The encoder hangs on the motor's shaft and is kept from turning by a 0.3 mm steel tether. This is its frame. Datum z = 0 is 1.5 mm ahead of the cover's rim; plus is rearward, away from the motor.

- Two ball bearings, 21 × 5 mm, side by side from −0.5 to 9.5, outer rings bonded. A 12 mm hub turns in them; its set screw at z = −3.3 is reached radially at 0 degrees with a 1.3 mm key.
- Tether at z = −7: M2 screws at 15.5 mm radius, 90 and 270 degrees. Between them it must flex freely.
- The tether's outer M3 screws, at 22 mm radius, 0 and 180 degrees, are driven from the rear, past this part.
- Cover: 48 mm outside, 1.5 mm wall, radial M2 screws at z = 4.3, 90 and 270 degrees.
- Circuit board on spacers from z = 9.5, M3 screws at 17.8 mm radius, 61 and 241 degrees.

Loads are light. 500 a year.

The bearings need a true round seat, but the key needs a way past the rim, so the outline can't be round. A 6061-T6 blank is turned with the finished seat, then flange, spigot and boss are milled to shape.

The seat is 21.02 mm, loose enough to slide the bearings in and bond them without strain. An 18.5 mm lip stops the outer ring and stays clear of the inner one.

Two notches at 0 and 180 degrees run in to 19 mm radius, so a key passes straight to the screws at 22. The flange is 1.5 mm thick and carries the cover's rim. The spigot behind it fits inside the cover with 0.15 mm of play at the rim and holds the M2 side threads.

Ahead of the flange, a 29 mm boss reaches to z = −7 with two lugs for the tether. The lugs stand 0.5 mm proud, so the tether touches only there and can flex between them. A 4 mm radial hole lets the key reach the hub's screw.

CAD program (FreeCAD, mm):

```python
"""Encoder base."""

import FreeCAD as App
import Part
from FreeCAD import Vector
from math import cos, hypot, radians, sin, tan

EDGE = 0.3
SLIP_PLAY = 0.02
PITCH = {2: 0.4, 2.5: 0.45, 3: 0.5, 4: 0.7}
THIN_D = 21
THIN_W = 5
THIN_SEAT_D = THIN_D + SLIP_PLAY
SMALL_THREAD_L = 5.5
DRILL_PAST = 1.5
ENCODER_D = 48
ENCODER_ANGLE = 144
FLANGE_T = 1.5
NOTCH_FLOOR_R, NOTCH_W, NOTCH_FLARE, NOTCH_TIP_R, NOTCH_BEAD_R = 19, 9, 15, 1.2, 2
NOTCH_ROOT_R = 1.3  # a little over the cutter's radius
FLUTE_ANGLE, FLUTE_DEPTH = -23.5, 0.3
BOSS_D, BOSS_L, LUG_D, LUG_R, LUG_BLEND_R, ACCESS_D, ACCESS_Z = 29, 7, 5, 15.5, 1.3, 4, -3.3
CASE_SCREW_Z = 4.3
LUG_ANGLES = (90, 270)
CASE_WALL = 1.5
CASE_PLAY = 0.15
BASE_TOP = 9.5
BASE_LIP_D = 18.5
CASE_CORNER_R = 0.7
LUG_PROUD = 0.5  # the tether lies on the lugs alone, and flexes both ways between them
BASE_SEAT_Z = BASE_TOP - 2 * THIN_W
BOARD_SCREW_R, BOARD_SCREW_ANGLES = 17.8, (25, 205)
ORIGIN, X, Z = Vector(0, 0, 0), Vector(1, 0, 0), Vector(0, 0, 1)


def polar(radius, angle, z=0):
    return Vector(radius * cos(radians(angle)), radius * sin(radians(angle)), z)


def corners(block, radius, height):
    """The upright edges of a block on z = 0 that stand at a radius."""
    return [e for e in block.Edges if abs(e.CenterOfMass.z - height / 2) < 0.01
            and abs(hypot(e.CenterOfMass.x, e.CenterOfMass.y) - radius) < 0.01]


def blind_thread(size, depth, position, facing):
    """The room of a blind tapped hole in a face, with its core hole and drill point."""
    core, floor = size - PITCH[size], -depth - DRILL_PAST
    tip = floor - 0.3 * core
    mouth = 1  # the room runs on outside the face
    contour = [(0, tip), (0.005, tip), (core / 2, floor), (core / 2, -depth),
               (size / 2, -depth), (size / 2, mouth), (0, mouth), (0, tip)]
    section = Part.Face(Part.makePolygon([Vector(r, 0, z) for r, z in contour]))
    hole = section.revolve(ORIGIN, Z, 360)
    hole.Placement = App.Placement(position, App.Rotation(Z, facing))
    return hole


def encoder_block(height, inset=0.0):
    """The encoder's outline, with the two notches that lead a key to the tether's screws, as a block."""
    rim, floor, flare = ENCODER_D / 2 - inset, NOTCH_FLOOR_R - inset, radians(NOTCH_FLARE)
    flank = [(x, NOTCH_W / 2 + inset / cos(flare) + (x - NOTCH_FLOOR_R) * tan(flare))
             for x in (BOSS_D / 2, ENCODER_D / 2 + 1)]
    points = [Vector(x, -y, 0) for x, y in flank] + [Vector(x, y, 0) for x, y in flank[::-1]]
    notch = Part.Face(Part.makePolygon(points + points[:1])).extrude(Vector(0, 0, height))
    notch = notch.cut(Part.makeCylinder(floor, height).rotated(ORIGIN, Z, 90))
    block = Part.makeCylinder(rim, height).cut([notch, notch.rotated(ORIGIN, Z, 180)])

    block = block.makeFillet(NOTCH_ROOT_R + inset, corners(block, floor, height))
    tips = [e for e in corners(block, rim, height) if e.CenterOfMass.x * e.CenterOfMass.y > 0]
    block = block.makeFillet(CASE_CORNER_R if inset else NOTCH_TIP_R, tips)
    beads = [e for e in corners(block, rim, height) if e.CenterOfMass.x * e.CenterOfMass.y < 0]
    block = block.makeFillet(CASE_CORNER_R if inset else NOTCH_BEAD_R, beads)
    if not inset:
        flute = Part.makeCylinder(NOTCH_ROOT_R, height, polar(rim + NOTCH_ROOT_R - FLUTE_DEPTH, FLUTE_ANGLE))
        flutes = [flute, flute.rotated(ORIGIN, Z, 180)]
        block = block.cut(flutes)
        lips = [e for e in corners(block, rim, height) if min(f.distToShape(e)[0] for f in flutes) < 0.01]
        block = block.makeFillet(NOTCH_TIP_R, lips)
    return block


def eared_disc(diameter, ear_d, ear_r, angle, blend, height):
    """A disc with two opposite round ears that blend into its rim."""
    w = ear_d / 2
    a, b = Vector(-ear_r, -w, 0), Vector(ear_r, -w, 0)
    c, d = Vector(ear_r, w, 0), Vector(-ear_r, w, 0)
    slot = Part.Wire([
        Part.LineSegment(a, b).toShape(),
        Part.Arc(b, Vector(ear_r + w, 0, 0), c).toShape(),
        Part.LineSegment(c, d).toShape(),
        Part.Arc(d, Vector(-ear_r - w, 0, 0), a).toShape(),
    ])
    ears = Part.Face(slot).extrude(Vector(0, 0, height))
    disc = Part.makeCylinder(diameter / 2, height).fuse(ears).removeSplitter()
    roots = [e for e in corners(disc, diameter / 2, height) if abs(abs(e.CenterOfMass.y) - w) < 0.01]
    return disc.makeFillet(blend, roots).rotated(ORIGIN, Z, angle)


inset = CASE_WALL + CASE_PLAY
boss = eared_disc(BOSS_D, LUG_D, LUG_R, LUG_ANGLES[0], LUG_BLEND_R, BOSS_L).translated(Vector(0, 0, -BOSS_L))
base = encoder_block(FLANGE_T).fuse([encoder_block(BASE_TOP, inset), boss]).removeSplitter()

relief_w = 2 * LUG_R - LUG_D
base = base.cut(Part.makeBox(ENCODER_D, relief_w, LUG_PROUD, Vector(-ENCODER_D / 2, -relief_w / 2, -BOSS_L)))

seat_r = THIN_SEAT_D / 2
base = base.cut(Part.makeCylinder(BASE_LIP_D / 2, BOSS_L + BASE_TOP + 2, Vector(0, 0, -BOSS_L - 1)))
base = base.cut(Part.makeCylinder(seat_r, BASE_TOP - BASE_SEAT_Z, Vector(0, 0, BASE_SEAT_Z)))
base = base.cut(Part.makeCone(seat_r, seat_r + EDGE, EDGE, Vector(0, 0, BASE_TOP - EDGE)))
base = base.cut(Part.makeCylinder(ACCESS_D / 2, BOSS_D, Vector(0, 0, ACCESS_Z), X))

for angle in LUG_ANGLES:
    base = base.cut(blind_thread(2, SMALL_THREAD_L, polar(LUG_R, angle, -BOSS_L), Vector(0, 0, -1)))
    base = base.cut(blind_thread(2, SMALL_THREAD_L, polar(ENCODER_D / 2 - inset, angle, CASE_SCREW_Z), polar(1, angle)))
for angle in BOARD_SCREW_ANGLES:
    base = base.cut(blind_thread(3, SMALL_THREAD_L, polar(BOARD_SCREW_R, angle - ENCODER_ANGLE, BASE_TOP), Z))

result = base
Part.show(result)
```
